Two taper roller bearings carry a wheel hub. A nut clamps their inner rings towards each other, and this part keeps them apart.

- Shaft seat: 35.015 mm in diameter. The part must slide over it by hand.
- Inner rings: the faces that press on the part are 41 mm in outside diameter.
- Nominal distance between those faces: 8 mm, the width of the housing's shoulder between the outer rings.
- The shoulder's bore is 55 mm; stay clear of it.
- Clamping force: 25 kN.
- The hub must have no end play: 0.03 mm of preload, whatever the tolerances of housing and bearings.
- Runs in grease. 200 a year.

Preload of 0.03 mm is finer than the sum of the tolerances, so no fixed length will do. The ring is turned slightly longer than its nominal 8 mm, and its back is then faced to suit the housing and bearings it goes with. That calls for plain parallel ends and a steel that cuts easily on a lathe.

The outside is 41 mm, the same as the inner rings' faces. This uses nearly all the contact there is and leaves 7 mm to the shoulder's bore. The hole is 35.1 mm and slides over the seat with 0.085 mm of play.

Chamfers of 0.3 mm leave a face from 35.7 to 40.4 mm, about 280 mm². The clamping force puts 25,000/280 = 89 MPa on it. S355 takes that without setting, so the preload stays. The ring comes from thick tube and is blackened.

The model, in FreeCAD:

```python
"""Bearing spacer. Faced to suit its pair of bearings, for 0.03 of preload once the cones are pressed on: the hub has no end play."""

import FreeCAD as App
import Part
from FreeCAD import Vector

EDGE = 0.3
BEARING_BORE = 35
CONE_FRONT_D = 41
SHOULDER_W = 8
SLIP = 0.1


def ring(bore, outside, length, edge=EDGE):
    r_in, r_out = bore / 2, outside / 2
    section = Part.makePolygon([
        Vector(r_in, 0, edge),
        Vector(r_in + edge, 0, 0),
        Vector(r_out - edge, 0, 0),
        Vector(r_out, 0, edge),
        Vector(r_out, 0, length - edge),
        Vector(r_out - edge, 0, length),
        Vector(r_in + edge, 0, length),
        Vector(r_in, 0, length - edge),
        Vector(r_in, 0, edge),
    ])
    return Part.Face(section).revolve(Vector(0, 0, 0), Vector(0, 0, 1), 360)


spacer = ring(BEARING_BORE + SLIP, CONE_FRONT_D, SHOULDER_W)

result = spacer
Part.show(result)
```
